The back of a servo motor needs a lid that keeps out dust and water jets (IP65) and comes off for setting the feedback device. It closes on a flat face, our datum, that is 50 mm wide. The face reaches 25 below the shaft's axis, where its corners are turned to 61, and 29.5 above it, where they are square. In that face is a 40 mm register whose floor lies 1.2 deep. A soft gasket on the face must be held at 0.8 thick whatever the screw torque. Four M2.5 x 6 screws enter threads on a 49 circle, 33.5° each side of the vertical.

The motor's shaft, 6 mm across at its end, turns at up to 4,500 rpm and stops 0.5 short of the datum. The lid must be earthed through the motor. The whole motor is 205 mm long to the nearest millimetre, and 200.5 of that lies ahead of the face, shaft end included, so gasket and lid together must stay under 5 mm. Each year 1,200 lids are wanted.

Metal has to meet metal, both to fix the gasket's thickness and to earth the lid. So a 39.9 mm spigot, 2 long, lands on the register's floor: 2 less 1.2 leaves the 0.8 asked for. The spigot's end would reach past the shaft's tip, so a 16 mm pocket in it gives the tip 1.3 mm of air.

The plate is 4 thick and 50 square, with all four corners turned to 61 and a 0.5 chamfer round the back. It follows the face's outline at the sides and below, and stops 4.5 short of its top edge. With the gasket it stands 4.8 behind the face, inside the 5 allowed. Screw heads sink 2.5 and lie flush, with 1.5 of metal below them. A 6 mm screw then has 3.7 in the thread.

Milled from 6061 plate in two set-ups, inside and outside, it needs no tool of its own at this number. Paint goes on the outside, and the spigot's contact face is masked.

CAD program (CadQuery, mm):

```python
"""Cover. z = 0 is the plate's inner face, 0.8 behind the motor's face; z points away from the motor, and y is up."""

import math
import cadquery as cq

LEAD_IN = 0.3  # chamfer round the spigot's end
CLEARANCE = {2: 2.2, 2.5: 2.9, 3: 3.4}  # holes for M2, M2.5 and M3
COUNTERBORE = {2.5: 5, 3: 6}
BODY = 50
FLARE_D = 61
COVER_T, COVER_CHAMFER = 4, 0.5
COVER_REGISTER_D, COVER_SPIGOT_L, COVER_PLAY = 40, 2, 0.1  # the spigot seats on bare metal, which sets the gasket's squeeze and earths the cover
COVER_POCKET_D = 16  # room for the shaft's rear end
COVER_PCD, COVER_SCREW_ANGLE, COVER_SCREW_SINK = 49, 33.5, 2.5


def polar(radius, angle):
    return radius * math.cos(math.radians(angle)), radius * math.sin(math.radians(angle))


def four_holes(circle, angle):
    """Four places on a circle, the angle each side of the vertical."""
    return [polar(circle / 2, middle + side * angle) for middle in (90, 270) for side in (-1, 1)]


COVER_SCREWS = four_holes(COVER_PCD, COVER_SCREW_ANGLE)

spigot = (
    cq.Workplane("XY")
    .circle((COVER_REGISTER_D - COVER_PLAY) / 2)
    .extrude(-COVER_SPIGOT_L)
    .faces("<Z")
    .edges()
    .chamfer(LEAD_IN)
    .faces("<Z")
    .workplane()
    .hole(COVER_POCKET_D)
)

cover = (
    cq.Workplane("XY")
    .circle(FLARE_D / 2)
    .extrude(COVER_T)
    .intersect(cq.Workplane("XY").rect(BODY, BODY).extrude(COVER_T))
    .faces(">Z")
    .edges()
    .chamfer(COVER_CHAMFER)
    .union(spigot)
    .faces(">Z")
    .workplane(origin=(0, 0, COVER_T))
    .pushPoints(COVER_SCREWS)
    .cboreHole(CLEARANCE[2.5], COUNTERBORE[2.5], COVER_SCREW_SINK)
)

result = cover
```
